The hollow forearm of a wafer robot is open below, and its belt drive must be shut in from the clean room but reached for adjustment. Seen from below, with x from the elbow's axis toward the wrist, the arm's outline is a taut line round a 35 mm radius at x = 0 and a 32 mm radius at x = 165 mm. A fixed lid covers the part up to x = 39.5 mm, and M2.5 threads lie at x = 48 and 143 mm, 28.8 mm to either side. Another link sweeps past 5 mm below the arm's underside; 400 lids are needed a year.

This is a flat cover that has to come off alone. It follows the arm's outline and starts at x = 40 mm, which leaves a 0.5 mm joint to the fixed lid, so it can be removed with that one in place.

With 5 mm to the passing link I take 2 mm sheet and countersink the screws, so nothing stands below the lid and 3 mm stay free. At 2 mm the sheet also holds a full M2.5 countersink, which is 1.35 mm deep, with some straight hole under it.

5052 is laser-cut to the outline. The four holes are drilled and countersunk in a jig afterwards, which keeps the heads flush.

The part in CadQuery (millimetres):

```python
"""Forearm lid, z upward: the outer face with the countersinks is at z = 0, and the arm lies above. With the elbow swung out it is clear of the link that passes below, and comes off so that the belt can be adjusted."""

import math
import cadquery as cq


def polar(r, angle, centre=(0, 0)):
    return (centre[0] + r * math.cos(math.radians(angle)), centre[1] + r * math.sin(math.radians(angle)))


LINK = 165
SIDES = (-1, 1)
ARM_R = 35
WRIST_R = 32
LID_T = 2
FOREARM_LID_SPLIT = 40
FOREARM_LID_SCREWS = [(x, s * 28.8) for x in (48, 143) for s in SIDES]

size = 2.5
hole, head = 2.9, 2.24 * size      # ISO 10642

# The sides are tangent to the circles of the arm and the wrist
tangent = math.degrees(math.acos((ARM_R - WRIST_R) / LINK))
x0 = FOREARM_LID_SPLIT
y0 = (ARM_R - x0 * math.cos(math.radians(tangent))) / math.sin(math.radians(tangent))

result = (
    cq.Workplane("XY")
    .moveTo(x0, -y0)
    .lineTo(*polar(WRIST_R, -tangent, (LINK, 0)))
    .threePointArc((LINK + WRIST_R, 0), polar(WRIST_R, tangent, (LINK, 0)))
    .lineTo(x0, y0)
    .close()
    .extrude(LID_T)
    # screws enter from the outer face
    .copyWorkplane(cq.Workplane(cq.Plane(origin=(0, 0, 0), xDir=(1, 0, 0), normal=(0, 0, -1))))
    .pushPoints(FOREARM_LID_SCREWS)
    .cskHole(hole, head, 90)
)
```
